Side wall of a robot carrier, holding two wheel drives. 80 a year.

Datum: mid-length at axle height, outer face; x along, y up.
- Body: x ±305, y -62 to 133. The frame lies 19 mm in.
- Axles at x ±219. Around each: a 7 mm flange, x ±81.95, y -56.95 to 96.95, to lie flush, its lower corners cut off from (±38, -57) to (±82, -39), with radii of 30 mm at the bottom edge and 10 mm elsewhere; behind it a body, x -78 to 62, y -51 to 78, one lower corner cut off from (-78, -10.3) to (-37.3, -51), with radii of 8.5 mm at (-78, 78) and 29.5 mm elsewhere; M8 screws at (±72, 87) and (±72, -33).
- Frame: M6 at (0, 105.5), (±200, 105.5), (±122, -20), (±291, -54); 6 mm dowels at (±277, -54), 10 mm proud.
- Deck: M5 from above, x ±95 and ±285, 9.5 mm in.
- Charging socket, 16 mm, at (0, 62), for walls up to 9 mm; aerial, with an M8 x 1 stem that screws into the wall, at (0, 124).
- Battery gas must escape.
- Each wheel, 127 mm outside: 1,050 N up, 840 N sideways at 205 mm below the axle.

The wheel loads tilt each drive with 1,050 N x 0.127 m + 840 N x 0.205 m = 306 N m. Over the 120 mm between upper and lower screws that is 1.3 kN a screw. The wall is milled from 19 mm 6061-T6. A 7 mm rebate sinks the flange flush and leaves 12 mm of M8 thread, one and a half diameters.

The windows have corner radii of 9 mm and more, so a stout cutter can run round them. The rims of the rebates are chamfered to lead the drive in.

Between the drives, a 200 x 128 mm pocket, 13 mm deep from inside, saves 0.9 kg. It leaves a 6 mm wall, which the charging socket can clamp.

The dowel holes are 6.2 mm, so the bare plate hangs on its dowels while the screws go in. Their heads sink into counterbores. A high and a low row of nine 7 mm holes let air in and gas out.

The model, in build123d:

```python
"""Side plate. Carries two drives; its milled and polished ends are the bright strips at the body's corners."""

from build123d import *

AXLE_Z = 205
WHEELBASE = 438
BODY_L = 610
BOTTOM = 143
SIDE_H = 195
SIDE_T = 19
PANEL_T = 6
TOP = BOTTOM + SIDE_H
INNER_Y = BODY_L / 2 - PANEL_T
DECK_SCREW_Y = (-285, -95, 95, 285)
DECK_THREAD = 15
LOW_ROW = 8
TUBE = 25
END_RAIL_H = 40
TOW_BAR_W = 30
RAIL_Z = TOP - END_RAIL_H + TUBE / 2
POST_Y = 122
POST_SCREW_Z = 185
RAIL_SCREW_Y = (-200, 0, 200)
TOW_BAR_Y, TOW_BAR_END = INNER_Y - TOW_BAR_W / 2, 7  # each end has a screw and a dowel, so far from its middle
FRAME_NUTS = [(y, RAIL_Z - AXLE_Z) for y in RAIL_SCREW_Y] + [(s * POST_Y, POST_SCREW_Z - AXLE_Z) for s in (-1, 1)]
FRAME_SCREWS = FRAME_NUTS + [(s * (TOW_BAR_Y + TOW_BAR_END), BOTTOM + LOW_ROW - AXLE_Z) for s in (-1, 1)]
FRAME_DOWELS = [(s * (TOW_BAR_Y - TOW_BAR_END), BOTTOM + LOW_ROW - AXLE_Z) for s in (-1, 1)]
FRAME_HOLE, CAP_SINK, CAP_SINK_DEPTH = 7, 11, 6.5  # for M6 cap screws
FRAME_DOWEL_HOLE = 6.2
FRAME_DOWEL_DEPTH = 11
POCKET_L, POCKET_H, POCKET_Y, POCKET_DEPTH, POCKET_R = 200, 128, 28, 13, 12  # lightens the side plate
PORT_D, PORT_Y = 16, 62  # charging socket in the robot's left wall; the same hole in its right wall is plugged
AERIAL_D = 8
AERIAL_Y = 124
VENT_D, VENT_PITCH, VENT_HOLES, VENTS = FRAME_HOLE, 10, 9, ((145, 125.5), (0, -25))  # battery gas leaves by the high row, air enters by the low one
LEAD_IN = 0.5
WINDOW = ((62.5, -51.5, 30), (62.5, 78.5, 30), (-78.5, 78.5, 9), (-78.5, -10.5, 30), (-37.5, -51.5, 30))  # x, y and radius of each corner
REBATE = ((38, -57, 30), (82, -39, 10), (82, 97, 10), (-82, 97, 10), (-82, -39, 10), (-38, -57, 30))
FLANGE_T = 7
DRIVE_SCREWS = [(s * 72, y) for s in (1, -1) for y in (87, -33)]
DOWN = (Align.CENTER, Align.CENTER, Align.MAX)


def bored_seat(d, depth):
    """A flat-bottomed bore with a lead-in, at the current places."""
    Hole(d / 2, depth)
    Cone(d / 2, d / 2 + LEAD_IN, LEAD_IN, align=DOWN, mode=Mode.SUBTRACT)


def blind_thread(thread, depth):
    """A tapped hole at the current places, with its tap drill running on below."""
    pitch = {4: 0.7, 5: 0.8, 6: 1, 10: 1.5}[thread]
    Hole(thread / 2, depth)
    Hole((thread - pitch) / 2, depth + 3 * pitch)


def rounded_outline(corners, z=0, play=0):
    """A polygon with a radius at each corner, drawn in by play all round."""
    with BuildSketch(Plane.XY.offset(z)) as sketch:
        Polygon(*[(x, y) for x, y, radius in corners], align=None)
        for x, y, radius in corners:
            fillet(sketch.vertices().sort_by_distance((x, y, 0))[0], radius)
        if play:
            offset(amount=-play)
    return sketch.sketch


with BuildPart() as plate:
    with BuildSketch():
        with Locations((0, BOTTOM - AXLE_Z)):
            Rectangle(BODY_L, SIDE_H, align=(Align.CENTER, Align.MIN))
    extrude(amount=-SIDE_T)
    for s in (-1, 1):
        extrude(Pos(s * WHEELBASE / 2, 0) * rounded_outline(REBATE), FLANGE_T, dir=(0, 0, -1), mode=Mode.SUBTRACT)
        extrude(Pos(s * WHEELBASE / 2, 0) * rounded_outline(WINDOW), SIDE_T, dir=(0, 0, -1), mode=Mode.SUBTRACT)
    chamfer([edge for mouth in plate.faces().sort_by(Axis.Z)[-1].inner_wires() for edge in mouth.edges()], LEAD_IN)
    with Locations((-WHEELBASE / 2, 0), (WHEELBASE / 2, 0)):
        with Locations(*DRIVE_SCREWS):
            Hole(8 / 2)
    with BuildSketch(Plane.XY.offset(-SIDE_T)):
        with Locations((0, POCKET_Y)):
            RectangleRounded(POCKET_L, POCKET_H, POCKET_R)
    extrude(amount=POCKET_DEPTH, mode=Mode.SUBTRACT)
    with Locations(*FRAME_SCREWS):
        CounterBoreHole(FRAME_HOLE / 2, CAP_SINK / 2, CAP_SINK_DEPTH)
    with Locations(*[Plane((x, y, -SIDE_T), z_dir=(0, 0, -1)) for x, y in FRAME_DOWELS]):
        bored_seat(FRAME_DOWEL_HOLE, FRAME_DOWEL_DEPTH)
    with Locations((0, PORT_Y)):
        Hole(PORT_D / 2 + 0.25)
    with Locations((0, AERIAL_Y)):
        Hole(AERIAL_D / 2)
    with Locations(*VENTS):
        with GridLocations(VENT_PITCH, 0, VENT_HOLES, 1):
            Hole(VENT_D / 2)
    with Locations(*[Plane((x, TOP - AXLE_Z, -SIDE_T / 2), z_dir=(0, 1, 0)) for x in DECK_SCREW_Y]):
        blind_thread(5, DECK_THREAD)

result = plate.part
```
